Deionised water has to get from a shut-off valve to the spray pipes of a wafer rinser, on the other side of the bench. This line carries it: 3 bar, 20 to 25 °C, an estimated 8 L/min. The water must meet no metal and pick up nothing.

Datum: the floor of the valve's outlet socket, which faces up. The other socket's floor lies 710 mm to the right, 103 mm to the rear and 80 mm up, and that socket faces the rear. Both are compression fittings for 8 mm tube and grip 12 mm of it.

A cable shelf hangs 95 mm above the datum, from 20 mm in front of it to 120 mm behind. The rear panel stands 260 mm behind. Halfway across, 355 mm to the right, a comb holds three parallel lines. Ours has the rearmost slot, 8.2 mm wide, 190 mm behind the datum and 80 mm up. The next slot is 25 mm in front.

Fitters thread the line in through the rear opening. Yearly need: 20.

PFA tube, 8 mm outside and 6 mm inside, suits the fittings and gives nothing off to the water. At 3 bar its 1 mm wall carries 0.3 x 7/2 = 1 MPa.

The route has four straight runs: 80 mm up, 190 mm back, 710 mm across and 87 mm forward into the far socket. The rise ends level with both the comb and the far socket, so one height serves the rest of the line. The tube's top is then 11 mm under the cable shelf. The long run lies in its slot, which holds it up at the middle.

The three bends are formed hot to an 18 mm radius, so the line keeps its shape and doesn't pull sideways on the fittings. In the shortest run, 80 mm, the 12 mm grip and the bend still leave 50 mm straight.

The developed length is 1,067 - 3 x 7.7 = 1,044 mm. At 8 L/min the water moves at 4.7 m/s and loses about 0.5 bar by the smooth-pipe formula, which 3 bar can spare.

The model, in CadQuery:

```python
"""Spray line tube."""

import cadquery as cq

WALL = 10  # polypropylene sheet
BACK_Y = 880
VALVE_PLATE_Y = 800
PLUG_HEAD = 3
TUBING, TUBING_BEND = (8, 1), 18  # PFA 8 x 6
FITTING_H, FITTING_GRIP = 32, 12
HEADER_X, FEED_Z, FEED_END = 555, 590, BACK_Y + 30
LINE_OFF = 20  # the lines' axes over the valve plate
REAR_LINE = VALVE_PLATE_Y + WALL + LINE_OFF
LINE_PITCH = 75
PILOT_Z = 480
PILOT_HALF = 42
LINE_X = {name: -455 + LINE_PITCH * k for k, name in enumerate(("nitrogen", "first chemical", "second chemical", "water", "spray", "fill", "holding"))}
FITTING_FLOOR = FITTING_H - FITTING_GRIP
TANK_LINES = {"holding": 970, "fill": 995, "spray": 1020}  # y of each line's long run across the bench

# The corners of the formed tube, from the floor of one fitting to the floor of the next
valve = PILOT_Z + PILOT_HALF - FITTING_GRIP
x, y = LINE_X["spray"], TANK_LINES["spray"]
route = [
    (x, REAR_LINE, valve),
    (x, REAR_LINE, FEED_Z),
    (x, y, FEED_Z),
    (HEADER_X, y, FEED_Z),
    (HEADER_X, FEED_END + PLUG_HEAD + FITTING_FLOOR, FEED_Z),
]

points = [cq.Vector(*p) - cq.Vector(*route[0]) for p in route]
path = cq.Wire.makePolygon(points).fillet(TUBING_BEND)

result = (
    cq.Workplane("XY")
    .circle(TUBING[0] / 2)
    .circle(TUBING[0] / 2 - TUBING[1])
    .sweep(path)
)
```
